The blade clutch of a slope mower hangs on the engine's crankshaft and reaches through the floor of the belt case into the cutting chamber. It needs a cover there against stones and wet clippings.

Datum: the crankshaft's axis and the upper face of the case floor.
- The case floor is 1.5 mm sheet with a round opening of 165.2 mm.
- The clutch's fixed housing is 150 mm in diameter and reaches 21 mm below the datum. The head of its centre bolt reaches 23 mm.
- The nearest blade tip passes 125 mm from the axis.
- Nothing may hang lower than the deck's rims, 31 mm below the datum.
- Water that gets in must be able to run out.
- Volume: 150 a year.

A shallow round cover in thin sheet can be drawn or spun. At 150 a year a drawing tool would not pay, so it is spun from a round blank over a simple former. DC01 is soft enough for this and welds to the case floor.

The cup is 162 mm inside, which leaves 6 mm round the clutch. It is 27.5 mm deep with a 1.5 mm wall. Its floor clears the bolt head by 3 mm and stays 3.5 mm above the rim line. The outside, 165 mm, drops into the opening with 0.2 mm to spare, and its edge ends level with the case floor's upper face for welding.

The inside corner has a 3 mm radius, which the sheet can follow round the former. An 8 mm hole in the middle drains it. The blade tips pass 42 mm outside the wall.

The model, in CadQuery:

```python
"""Clutch cup. Welded into the case floor, round the clutch; a drain hole lies in its middle.

z = 0 is the cup's underside, 27.5 below the case floor's upper face; z points up.
"""

import cadquery as cq

CUP_BORE = 162
CUP_DRAIN = 8
CUP_DEPTH = 27.5
CUP_R = 3
SHEET_T = 1.5

result = (
    cq.Workplane("XY")
    .circle(CUP_BORE / 2 + SHEET_T)
    .extrude(CUP_DEPTH)
    .faces("<Z")
    .edges()
    .fillet(CUP_R + SHEET_T)
    .faces(">Z")
    .shell(-SHEET_T)
    .faces("<Z")
    .workplane(origin=(0, 0, 0))
    .hole(CUP_DRAIN)
)
```
